At each tip of a demolition machine's outrigger beams, a leg bracket swings on an upright 50 mm pin. This part holds the pin's two bronze bushes and ties them into the beam. Each bush is 60 mm outside and 45 mm long, with a flange 74 mm across that bears on the part's end. The beam's top and bottom plates are 12 mm thick, with outer faces 106 mm apart; they end 66 mm from the pin's axis, and their holes are cut to suit. Two 8 mm webs between the plates run up to the part's sides. With the leg locked, the joint carries a tipping moment of 16 kN m; it turns only unloaded, in dust and rain, and must take grease. We need 48 a year.

The part is a plain sleeve, so it is turned from S355 bar, which welds readily to the plates and webs. Its length is 106 mm, flush with the beam's outer faces, so the bush flanges stand clear of the plates.

The outside is 80 mm. That backs the whole 74 mm flange even after the 1 mm lead-in at each end, and leaves a 10 mm wall round the finished 60 mm bore. The tipping moment becomes a couple between the two plates: 16 kN m over 94 mm is 170 kN, or 177 MPa on an edge 80 mm across and 12 mm thick.

The two bushes fill 90 mm of the bore. The 16 mm left between them is a grease chamber, reached by a 6 mm hole for a nipple through one wall at mid-length. Welding pulls the bore out of true, so it is finished afterwards, square to the beam's plates. A sleeve welded in at 60 mm would leave nothing to cut, so the program draws the bore at 58 mm, with 1 mm a side to come off. That cut takes the bore's lead-ins with it, so they are cut again in the same setting, 1 mm at each end.

The part in CadQuery (millimetres):

```python
"""Swing hub."""

import cadquery as cq

LEAD_IN = 1
NIPPLE = 6
BUSHES = {40: (48, 60, 35), 50: (60, 74, 45), 60: (70, 86, 55)}  # bore: outside, flange, length

FRAME_TOP = 727
BEAM_BOTTOM = 621
BORE_STOCK = 2  # on the diameter: bored out to the bush's size, with new lead-ins, once the hub is welded in
SWING_HUB = (80, BUSHES[50][0] - BORE_STOCK, FRAME_TOP - BEAM_BOTTOM)


def sleeve(outside, bore, length, nipple_at=None, lead_in=LEAD_IN):
    """A hub, boss or spacer, with a lead-in at each end. A hub's nipple fills the room between its two bushes."""
    piece = (
        cq.Workplane("XY", origin=(0, 0, -length / 2))
        .circle(outside / 2)
        .circle(bore / 2)
        .extrude(length)
        .faces("|Z")
        .edges()
        .chamfer(lead_in)
    )
    if nipple_at is not None:
        piece = piece.cut(cq.Workplane("YZ", origin=(0, 0, nipple_at)).circle(NIPPLE / 2).extrude(outside))
    return piece


result = sleeve(*SWING_HUB, nipple_at=0)
```
